A fitter needs to adjust how fast trapped air leaves the end of an air cylinder. Please design the screw that throttles it, 600 a year.

It lives in a stepped hole in a mild steel block, with depths from the block's face. A bore circlip's inner side lies at 4.6 mm and keeps the screw in. A cone then leads into a 16 mm bore, which starts at 6 mm and ends at 13.5. An M10 x 1 thread runs to 24 mm, and a 9 mm chamber to 29, where the air comes in from the side. The air leaves through a 4 mm hole whose edge is 29.9 mm deep.

The screw must shut that hole and open by nearly three turns from there before it meets the circlip. An O-ring of 1.5 mm cord in the 16 mm bore has to seal at every setting, against up to 14 bar. It is set with a hex key through the circlip. Some moisture gets in.

It must throttle finely and never seize with rust, so it is turned from stainless 303 bar. The block's own thread can still rust, so the screw's thread is greased when it is fitted.

The tip tapers from 5 to 2 mm over 6 mm. With a 1 mm pitch, each turn changes its diameter at the seat by 0.5 mm, which is a gentle setting. The 5 mm stem leaves the chamber open round it for the incoming air.

The head is 15.9 mm across and 5.5 long, with the O-ring's groove 1.5 mm below its top. Backed out against the circlip, the top is at 4.6 mm and the groove starts at 6.1, so the ring is still in the 16 mm bore. At 14 bar the air pushes on the head with about 280 N, which the thread carries easily.

The thread is 7.5 mm long, with a relief under the head so that it can be cut to full depth. A 6 mm hex socket, 4 mm deep, is broached in the top. A nylon patch on the thread keeps the setting.

CAD program (CadQuery, mm):

```python
"""Cushion needle. A circlip above its head keeps it in, and a nylon patch on its thread keeps the setting.

Z = 0 is the top of its head, and the tip points to -Z. With the hole shut, that top lies 7.4 mm below the block's face.
"""

import math
import cadquery as cq

LEAD = 0.5  # chamfer round the head's lower edge
CORD_DEEP = 1.2
CORD_W = 2.2
VALVE_BORE = 16
VALVE_M = 10
VALVE_HEAD_L = 5.5
VALVE_RING_AT = 1.5
VALVE_THREAD = (7.5, 15)
VALVE_STEM_D, VALVE_CONE, VALVE_TIP_D, VALVE_RELIEF_D = 5, (20.5, 26.5), 2, 8.5
VALVE_AF, VALVE_SOCKET = 6, 4


def half_section(points):
    """The half section of a round piece about Z, from (diameter, z) corners."""
    return cq.Workplane("XZ").polyline([(d / 2, z) for d, z in points]).close()


VALVE_HEAD_D = VALVE_BORE - 0.1
CORD_FLOOR_D = VALVE_BORE - 2 * CORD_DEEP

VALVE_PROFILE = [
    (VALVE_TIP_D, -VALVE_CONE[1]),
    (VALVE_STEM_D, -VALVE_CONE[0]),
    (VALVE_STEM_D, -VALVE_THREAD[1]),
    (VALVE_M - 1.4, -VALVE_THREAD[1]),
    (VALVE_M, 0.7 - VALVE_THREAD[1]),
    (VALVE_M, -VALVE_THREAD[0]),
    (VALVE_RELIEF_D, -VALVE_THREAD[0]),  # thread relief
    (VALVE_RELIEF_D, -VALVE_HEAD_L),
    (VALVE_HEAD_D - 2 * LEAD, -VALVE_HEAD_L),
    (VALVE_HEAD_D, LEAD - VALVE_HEAD_L),
    (VALVE_HEAD_D, -VALVE_RING_AT - CORD_W),  # cord groove
    (CORD_FLOOR_D, -VALVE_RING_AT - CORD_W),
    (CORD_FLOOR_D, -VALVE_RING_AT),
    (VALVE_HEAD_D, -VALVE_RING_AT),
    (VALVE_HEAD_D, 0),
]

needle = half_section([(0, -VALVE_CONE[1]), *VALVE_PROFILE, (0, 0)]).revolve(360, (0, 0, 0), (0, 1, 0))

# hex socket, over a drilled hole with a 118 degree point
drill_deep = VALVE_SOCKET + 1
drill_tip = drill_deep + VALVE_AF / 2 / math.tan(math.radians(118 / 2))
drill = half_section([(0, 0), (VALVE_AF, 0), (VALVE_AF, -drill_deep), (0, -drill_tip)]).revolve(360, (0, 0, 0), (0, 1, 0))

hex_r = VALVE_AF / 2 / math.cos(math.radians(30))  # to a corner
hex_corners = [(hex_r * math.cos(math.radians(a)), hex_r * math.sin(math.radians(a))) for a in range(0, 360, 60)]
socket = cq.Workplane("XY").polyline(hex_corners).close().extrude(-VALVE_SOCKET)

result = needle.cut(drill).cut(socket)
```
